We need the rear half of a wireless handset's case. Origin: middle of the lower edge, on the joint with the front half.

The front's outline, mirrored about x 0, has corners at (55, 0) R10, (76, 38) R16, (98, 51) R10, (101, 98) R12, (60, 105) R14 and (44, 124) R12. Its wall is 2.5 mm thick.

The circuit board's underside lies 8 mm in front of the joint. It is clamped at (±12, 12), (±54, 56) and (±14, 110) by 2.9 × 13 tapping screws, which come from behind and bite in the front half. A cell of 60 × 50 × 8 mm lies centred at (0, 60). A rocker switch at (44, 84) snaps into a cut-out of 13.7 × 8.5 in a 1.8 mm panel and reaches 15 mm inward from its face.

The handset weighs 0.4 kg and will be dropped. Make 240 a year.

At 240 a year a mould for this shape would hardly pay, so it is sintered from PA12 powder. The nylon is tough, and posts and recesses cost nothing extra.

The back is 10 mm deep. Its outer face is then 18 mm from the board, and the switch keeps 3 mm of air for its wires. The floor is 2.5 mm thick, thinned to 1.8 mm round the switch so that its snaps engage.

The side walls are 4.3 mm thick. From them a lip 1.5 mm thick rises 2 mm into the front half, with 0.3 mm of play, and keeps the halves in line.

Six posts of 9 mm rise 15.5 mm from the floor to the board. The screws sit deep inside them, in 6.2 mm counterbores that end 3 mm below the board. So 13 mm screws are long enough to clamp the board and reach the front half. The cell lies on the floor between the posts, which don't touch it; double-sided tape under it is meant to keep it there in a drop.

The outer edge is rounded by 2.2 mm for the hand. The drop is still to be tested.

The model, in CadQuery:

```python
"""Handset back. z = 0 is the handset's face, 22 mm in front of the joint, so the joint lies at z = -22."""

import cadquery as cq

SIDES = (1, -1)
CLEAR = {3: 3.4}  # clearance holes, ISO 273
HANDSET_T = 32
HANDSET_SPLIT = -22
HANDSET_WALL = 2.5
HANDSET_BOARD_Z = -14
HANDSET_HALF = [(55, 0, 10), (76, 38, 16), (98, 51, 10), (101, 98, 12), (60, 105, 14), (44, 124, 12)]
HANDSET_SCREWS = ((12, 12), (54, 56), (14, 110))
POWER_AT = (44, 84)
POWER_CUT = (13.7, 8.5)


def outline(corners):
    """A wire through (u, v) corners; the third number rounds the corner."""
    wire = cq.Wire.makePolygon([cq.Vector(u, v, 0) for u, v, _ in corners], close=True)
    for u, v, r in corners:
        point = cq.Vector(u, v, 0)
        corner = min(wire.Vertices(), key=lambda vertex: (vertex.Center() - point).Length)
        wire = wire.fillet2D(r, [corner])
    return wire


def both_sides(half):
    return [*half, *[(-c[0], *c[1:]) for c in half[::-1]]]


def rods(d, points, z, length):
    return cq.Workplane("XY", origin=(0, 0, z)).pushPoints(points).circle(d / 2).extrude(length)


HANDSET_POSTS = [(s * x, y) for x, y in HANDSET_SCREWS for s in SIDES]


def handset_prism(span, inset=0):
    wire = outline(both_sides(HANDSET_HALF))
    if inset:
        wire = wire.offset2D(-inset)[0]
    return cq.Workplane("XY").add(wire).toPending().extrude(span[1] - span[0]).translate((0, 0, span[0]))


def make_handset_back():
    floor = HANDSET_WALL - HANDSET_T
    shell = (
        handset_prism((-HANDSET_T, HANDSET_SPLIT))
        .edges("<Z")
        .fillet(2.2)
        .union(handset_prism((HANDSET_SPLIT, HANDSET_SPLIT + 2), HANDSET_WALL + 0.3))
        .cut(handset_prism((floor, HANDSET_SPLIT + 2), HANDSET_WALL + 1.8))
        .union(rods(9, HANDSET_POSTS, floor, HANDSET_BOARD_Z - floor))
        .cut(rods(CLEAR[3], HANDSET_POSTS, -HANDSET_T, HANDSET_T))
        .cut(rods(6.2, HANDSET_POSTS, -HANDSET_T, HANDSET_T + HANDSET_BOARD_Z - 3))
    )
    for grow, z in ((0, -HANDSET_T), (2, 1.8 - HANDSET_T)):  # the switch snaps into a thinner patch
        width, height = (size + 2 * grow for size in POWER_CUT)
        shell = shell.cut(cq.Workplane("XY", origin=(*POWER_AT, z)).rect(width, height).extrude(floor - z))
    return shell


result = make_handset_back()
```
